- Closes the front underside of a toy quadcopter and carries both cameras.
- Datum: floor, midway between rotors; x to the tail, z up.
- Body above: deck z 17, x −40.3 to 2.2, 31 mm wide. 1.4 mm screws go up at (−33, ±11.2), and at (6.5, 0) into a face at z 8.6.
- Front camera: tilts from level to 90° down about x −49, z 17, and must stop there. 4 mm trunnions end at y ±13.5. The head is 18 mm wide, reaching 11 mm ahead of the axis and 4.7 below. Its flat ribbon runs back to the video board just under the deck. A 4 × 1 rubber ring sits against each shoulder, y ±9.7.
- Two bearing caps close over the trunnions: 1.4 mm screws from below at x −43.2, y ±12.6; 1.1 mm pegs at x −45.4.
- Video board: 24 × 16 mm, at (−24.5, 0), gives off 0.9 W.
- Second camera: 8 × 8 × 3 mm, lens 5.4 mm across and 2.6 long, looks down at (−6, 0).
- Load: 10 N on the front camera.
- 200,000 a year; keep 5 mm off the floor.

A shallow ABS tray, injection moulded with 1 mm walls and its floor at z 7.5, does all of this in one piece. It is open at the top and rear, so it leaves the mould without slides.

Two fork arms reach forward, each 4.2 mm wide, and hold only the lower half of a bearing. The camera therefore drops in from above. Their inner faces stand at y ±10.5, which squeezes each 1 mm ring to 0.8 for friction. With 5 N on each arm, the section at the screw hole sees about 5 × 5.8 / 3.9 = 7 MPa. Two gussets between the forks stop the head when it looks straight down.

A square frame holds the second camera 1.8 mm above the floor, so its lens ends 0.2 mm inside the underside and is not scraped. Twelve slots of 1.4 × 4 mm, in a row along each side, let the video board's heat out. The front screws sit in deep wells, which lets 6 mm screws reach the deck.

The part in build123d (millimetres):

```python
"""Belly cover."""

from math import acos, cos, radians, tan
from build123d import *

CAMERA_X = -49
CAMERA_Z = 17
WALL, DRAFT, INSIDE_R = 1, 1, 0.6
S_CLEAR = 1.6
SHUT_OFF = 3.2  # lean of the edges of openings, where the mould's halves shut on each other
SEAM_WING = 37.3
SEAM_WAIST = 28.5
DECK_Z = 17
KEEL_Z = 8.6
TUB = [(DECK_Z, -40.3, 39.6, 15.5), (SEAM_WAIST, -42, 39.9, 16.3), (SEAM_WING, -42.3, 40.1, 16.5)]  # z, x from, x to, half width
KEEL_X = 2.2
BELLY_Z, BELLY_CHIN_X = 7.5, -38
BELLY_SCREWS = [(-33, -11.2), (-33, 11.2)]
BELLY_TAB_X = 6.5
DOWN_CAMERA_X = -6
FORK_IN, FORK_OUT, FORK_R, FORK_SCREW_X = 10.5, 14.7, 4, -43.2
HEAD_LOW = -4.7
FORK_SEAT, FORK_PEG_X = CAMERA_Z - 3, 3.6  # the screw's seat, and the peg that keeps the cap from turning
TRUNNION_D, LENS_D = 4, 5.6
SENSOR_W = 8


def on_side(points, side):
    return [(x, side * y, *r) for x, y, *r in points]


def oblong(x0, x1, y0, y1, r=0):
    return [(x0, y0, r), (x1, y0, r), (x1, y1, r), (x0, y1, r)]


def corners(points):
    """Each corner with its radius and the directions into and out of it."""
    at = [Vector(p[0], p[1]) for p in points]
    return [(p, points[k][2] if len(points[k]) > 2 else 0, (p - at[k - 1]).normalized(), (at[(k + 1) % len(at)] - p).normalized()) for k, p in enumerate(at)]


def inset(points, d):
    """The outline moved inward by d."""
    turn = 1 if sum(a[0] * b[1] - a[1] * b[0] for a, b in zip(points, points[1:] + points[:1])) > 0 else -1
    moved = []
    for p, r, a, b in corners(points):
        q = p + Vector(-a.Y - b.Y, a.X + b.X) * (turn * d / (1 + a.dot(b)))
        moved.append((q.X, q.Y, r and max(r - d * turn * (1 if a.cross(b).Z > 0 else -1), 0.2)))
    return moved


def outline(points, z=0):
    """A wire through (x, y) or (x, y, corner radius) at height z."""
    ends, edges = [], []
    for p, r, a, b in corners(points):
        p, half = p + Vector(0, 0, z), acos(min(a.dot(b), 1)) / 2
        ends.append((p - a * r * tan(half), p + (b - a).normalized() * r * (1 / cos(half) - 1) if r else None, p + b * r * tan(half)))
    for (start, middle, end), after in zip(ends, ends[1:] + ends[:1]):
        if middle is not None:
            edges.append(Edge.make_three_point_arc(start, middle, end))
        edges.append(Edge.make_line(end, after[0]))
    return Wire(edges)


def stack(*levels):
    """A ruled solid through (z, outline) levels."""
    return Solid.make_loft([outline(points, z) for z, points in levels], ruled=True)


def prism(points, z0, z1, draft=DRAFT):
    """The outline at z0, drawn to z1 and narrowing by the draft (widening, if that is negative)."""
    return stack((z0, points), (z1, inset(points, abs(z1 - z0) * tan(radians(draft)))))


def block(x0, x1, y0, y1, z0, z1, draft=0):
    return prism(oblong(x0, x1, y0, y1), z0, z1, draft)


def boss(x, y, d, z0, z1, draft=0.6):
    """A round boss or core pin, d across at z0 and narrowing toward z1."""
    foot, h = Plane((x, y, z0), x_dir=(1, 0, 0), z_dir=(0, 0, 1 if z1 > z0 else -1)), abs(z1 - z0)
    return Solid.make_cone(d / 2, d / 2 - h * tan(radians(draft)), h, foot) if draft else Solid.make_cylinder(d / 2, h, foot)


def rod(d, start, end):
    way = Vector(end) - Vector(start)
    return Solid.make_cylinder(d / 2, way.length, Plane(start, z_dir=way))


def under(origin, normal):
    """All that lies under a slanted plane."""
    return Solid.make_box(300, 300, 100, Plane(origin, x_dir=Vector(0, 1, 0).cross(Vector(normal)), z_dir=normal)).translate(
        Plane(origin, x_dir=Vector(0, 1, 0).cross(Vector(normal)), z_dir=normal).from_local_coords((-150, -150, -100)) - Vector(origin))


def eased(room, end=0, r=INSIDE_R):
    """A room whose floor (0) or ceiling (-1) meets its walls in a fillet."""
    return room.fillet(r, room.faces().sort_by(Axis.Z)[end].edges())


def fork_half(up):
    """One half of a camera bearing with its arm, about the trunnion's axis: above it (1) or below (-1)."""
    half, back = (FORK_OUT - FORK_IN) / 2, 7.7 if up > 0 else 11
    grooves = [rod(3 * FORK_R, (0, y - 0.25, 0), (0, y + 0.25, 0)) - rod(2 * FORK_R - 0.6, (0, -5, 0), (0, 5, 0)) for y in (-0.7, 0.7)]
    side = rod(2 * FORK_R, (0, -5, 0), (0, 5, 0)) - grooves + block(0, back, -5, 5, 0, up * (FORK_R - 0.6))
    return side & prism(oblong(-FORK_R - 1, back, -half, half), 0, up * (FORK_R + 1))


FORK_Y = (FORK_IN + FORK_OUT) / 2


def trunnion_seat(side, y=0):
    return rod(TRUNNION_D + 0.2, (0, y - side * 3, 0), (0, y + side * 1.1, 0))


def belly_form(depth):
    _, front, _, half = TUB[0]
    rear = KEEL_X - 0.1 + 3 * depth
    return stack((BELLY_Z + depth, oblong(BELLY_CHIN_X + depth, rear, depth - half + 0.4, half - 0.4 - depth)),
                 (DECK_Z, oblong(front + depth, rear, depth - half - 0.2, half + 0.2 - depth)))


def belly_wells():
    return [boss(x, y, 3.1, BELLY_Z - 0.1, DECK_Z - 1.2) for x, y in BELLY_SCREWS]


def belly_openings():
    """The open rear, and the notch for the camera's ribbon."""
    return [block(KEEL_X - 0.15, 30, -30, 30, BELLY_Z + WALL, 20, -SHUT_OFF), block(-42, -37, -3.5, 3.5, DECK_Z - 1.5, 18)]


def under_gussets():
    return under((TUB[0][1], 0, DECK_Z), (-1.43, 0, 1))


floor, half = BELLY_Z + WALL, SENSOR_W / 2 + 0.1
with BuildPart() as belly:
    add(belly_form(0))
    for side in (-1, 1):
        add(Pos(CAMERA_X, side * FORK_Y, CAMERA_Z) * fork_half(-1))
    for y in (-6, 6):  # gussets, at which the camera stops when it looks down
        add(block(CAMERA_X - HEAD_LOW - 0.25, BELLY_CHIN_X + 0.2, y - 0.65, y + 0.65, DECK_Z, 9.5, 0.6) & under_gussets())
    add(eased(belly_form(WALL)), mode=Mode.SUBTRACT)
    add(belly_openings(), mode=Mode.SUBTRACT)
    for side in (-1, 1):
        add(Pos(CAMERA_X, side * FORK_Y, CAMERA_Z) * trunnion_seat(side), mode=Mode.SUBTRACT)
        add([boss(FORK_SCREW_X, side * FORK_Y, d, 10, z, 0) for d, z in ((S_CLEAR, 18), (2.9, FORK_SEAT))], mode=Mode.SUBTRACT)
        add(boss(CAMERA_X + FORK_PEG_X, side * FORK_Y, 1.2, 18, CAMERA_Z - 1.4, 0), mode=Mode.SUBTRACT)
    add(prism(oblong(0, BELLY_TAB_X + 2.5, -2.5, 2.5, 1), KEEL_Z, BELLY_Z))  # screw tab
    for x, y in BELLY_SCREWS:
        post = [(x - 2.6, abs(y) - 2.6, 2.5), (x + 2.6, abs(y) - 2.6, 2.5), (x + 2.6, 17), (x - 2.6, 17)]
        add(prism(on_side(post, y / abs(y)), floor - 0.2, DECK_Z, 0.6) & belly_form(WALL / 2))
    add(belly_wells(), mode=Mode.SUBTRACT)
    add([boss(x, y, S_CLEAR, 5, 18, 0) for x, y in [*BELLY_SCREWS, (BELLY_TAB_X, 0)]], mode=Mode.SUBTRACT)
    # frame and window of the downward camera, vents beside the video board
    add(block(DOWN_CAMERA_X - half - 1, DOWN_CAMERA_X + half + 1, -half - 1, half + 1, floor - 0.2, floor + 2.8))
    add(block(DOWN_CAMERA_X - half, DOWN_CAMERA_X + half, -half, half, floor + 1.8, floor + 3), mode=Mode.SUBTRACT)
    add(boss(DOWN_CAMERA_X, 0, LENS_D + 1.6, floor + 2, floor, 0), mode=Mode.SUBTRACT)
    add(boss(DOWN_CAMERA_X, 0, LENS_D, 5, 12, 0), mode=Mode.SUBTRACT)
    add([block(x, x + 1.4, s * 10.8 - 2, s * 10.8 + 2, 5, floor + 0.5) for x in range(-26, -4, 4) for s in (-1, 1)], mode=Mode.SUBTRACT)

result = belly.part
```
